Hoses and cables come down to a forklift's moving carriage as one bundle, 22 mm thick. Something on the carriage must hold its end, so that the bends lie above and not at the plugs.

Datum: the rear face of the carriage's cross wall, on the centre line, at the height of the fixing. The bundle hangs upright 122 mm behind that face and 111 mm to the left. It is held by a rubber-lined P-clip whose flat foot lies 14 mm to the left of the bundle's axis; the clip's M6 screw sits 23 mm nearer the wall than that axis. The wall offers two M6 threads, 70 and 95 mm left of centre.

A lift chain runs further left; keep inside 150 mm. The bundle may tug with 100 N in any direction, at every lift. Quantity: 150 a year.

An angle does this with one bend. One leg lies on the wall, the other reaches back beside the bundle. I cut it by laser from 6 mm S235 and fold it with a 6 mm inside radius.

The reaching leg's inner face lies 125 mm from the centre line, where the clip's foot wants it. Its outer face is at 131 mm, 19 mm inside the limit for the chain. The leg is 137 mm long, so it ends 15 mm beyond the bundle's axis.

A sideways tug bends the long leg: 100 N at about 116 mm on a section 40 mm high and 6 mm thick gives 11,600 / 240 = 48 MPa, low enough for a load that repeats with every lift.

The clip's M6 hole is tapped in the bracket, so no nut faces the chain. Two 6.6 mm holes take the wall screws and stop the bracket from turning.

The model, in FreeCAD:

```python
"""Service bracket, drawn where it sits in the truck.

x runs forward from the truck's rear face, y to the left from the centre line, z up from the floor.
The cross wall's rear face is at x = 1440, and the fixing at z = 1130.
"""

import math

import FreeCAD as App
import Part
from FreeCAD import Vector

X, Y, Z = Vector(1, 0, 0), Vector(0, 1, 0), Vector(0, 0, 1)
STRIP = 6
CLEAR = {3: 3.4, 4: 4.5, 5: 5.5, 6: 6.6, 8: 9, 10: 11, 12: 13.5, 16: 17.5}
LOOP_X = 1318
LOOP_D = 22
LOOP_BRACKET_Y = 125
LOOP_ZS = (1790, 1130)
WALL_X = 1440
BEND = 6  # inside radius

SERVICE_SCREWS = [(LOOP_BRACKET_Y - u, LOOP_ZS[1]) for u in (30, 55)]

y = LOOP_BRACKET_Y + STRIP
bottom = LOOP_ZS[1] - 20
end_x, end_y = LOOP_X - 15, y - 75
outer = BEND + STRIP
bend_x, bend_y = WALL_X - outer, y - outer
centre = Vector(bend_x, bend_y, bottom)

# The section of the bent sheet
section = Part.Wire([
    Part.makeLine(Vector(WALL_X, end_y, bottom), Vector(WALL_X, bend_y, bottom)),
    Part.Arc(Part.Circle(centre, Z, outer), 0, math.pi / 2).toShape(),
    Part.makeLine(Vector(bend_x, y, bottom), Vector(end_x, y, bottom)),
    Part.makeLine(Vector(end_x, y, bottom), Vector(end_x, y - STRIP, bottom)),
    Part.makeLine(Vector(end_x, y - STRIP, bottom), Vector(bend_x, y - STRIP, bottom)),
    Part.Arc(Part.Circle(centre, Z, BEND), 0, math.pi / 2).toShape(),
    Part.makeLine(Vector(WALL_X - STRIP, bend_y, bottom), Vector(WALL_X - STRIP, end_y, bottom)),
    Part.makeLine(Vector(WALL_X - STRIP, end_y, bottom), Vector(WALL_X, end_y, bottom)),
])
bracket = Part.Face(section).extrude(Z * 40)

holes = [Part.makeCylinder(CLEAR[6] / 2, STRIP, Vector(WALL_X, *at), -X) for at in SERVICE_SCREWS]
# The screw of the loop's clip
holes.append(Part.makeCylinder(6 / 2, STRIP, Vector(LOOP_X + LOOP_D / 2 + 12, LOOP_BRACKET_Y, LOOP_ZS[1]), Y))

result = bracket.cut(holes)
Part.show(result)
```
